Under the steel lid of a 120 V battery pack, an insulating layer must keep the push-on terminals of ten batteries from touching metal, even after a knock. Measured from the middle of the tray's lower rear edge (x across, y forward, z up, mm), the terminals reach z 102.3 and the lid's underside is at z 104; the tray is open between x -99 and 99, and from its rear lip's edge at y 12 to the front wall at y 525, whose top bends away forward with an outer radius of 2. Beyond x 58 that lip is cut back to y 5, because the last live blade lies there, at x 83, y 14 to 20, and can shift 6 rearward. Rubber pads that press on the batteries are stuck to the layer's lower face; 0 to 40 °C, 4,000 a year.

Only 1.7 mm lies between terminals and lid, so the insulation has to be a film. I choose 0.5 mm polycarbonate, V0 grade, which leaves 1.2 above the terminals. It comes with an adhesive back and sticks to the lid, so it cannot slide off its place.

The main area is 196 x 512, with 1 to spare at the sides and at the rear lip. That alone would end at y 13, and the last blade can shift back to about y 8. So a tab, 38 wide, runs on into the cut-back part of the lip and ends at y 6. It covers the lid over the blade in its shifted place too. At the front the film ends at y 525, in line with the wall's inner face, but the wall's bend leaves 0.7 free at the height of the film's lower face.

A steel-rule die cuts the outline in one stroke. Such a rule cannot be bent to a sharp corner, so all six corners have a radius of 3.

The model, in CadQuery:

```python
"""Terminal shield. Its tab lies in the step of the tray's rear lip, over the last plus terminal.

The origin is the middle of the main area's lower face, which lies at y 269, z 103.5 from the tray's lower rear edge.
"""

import cadquery as cq

PACK_T = 1
BLOCK_W = 65
BLOCK_L = 151
ROW_PLAY = 3
FILM_T, DIE_R = 0.5, 3
END_GAP = 6
TRAY_W = 3 * BLOCK_W + ROW_PLAY + 2 * PACK_T
TRAY_L = 3 * BLOCK_L + BLOCK_W + END_GAP + 2 * PACK_T
TRAY_LIP = 12
LIP_STEP_X, LIP_STUB = 58, 5  # the rear lip is cut back over the crosswise block's plus terminal
SHIELD_X, SHIELD_Y = TRAY_W / 2 - 2 * PACK_T, (TRAY_L - TRAY_LIP) / 2 - PACK_T  # from the main area's middle
SHIELD_TAB_X, SHIELD_TAB_Y = LIP_STEP_X + 2 * PACK_T, -SHIELD_Y - TRAY_LIP + LIP_STUB
SHIELD = [(-SHIELD_X, -SHIELD_Y), (SHIELD_TAB_X, -SHIELD_Y), (SHIELD_TAB_X, SHIELD_TAB_Y), (SHIELD_X, SHIELD_TAB_Y), (SHIELD_X, SHIELD_Y), (-SHIELD_X, SHIELD_Y)]

shield = (
    cq.Workplane("XY")
    .polyline(SHIELD)
    .close()
    .extrude(FILM_T)
    .edges("|Z")
    .fillet(DIE_R)
)

result = shield
```
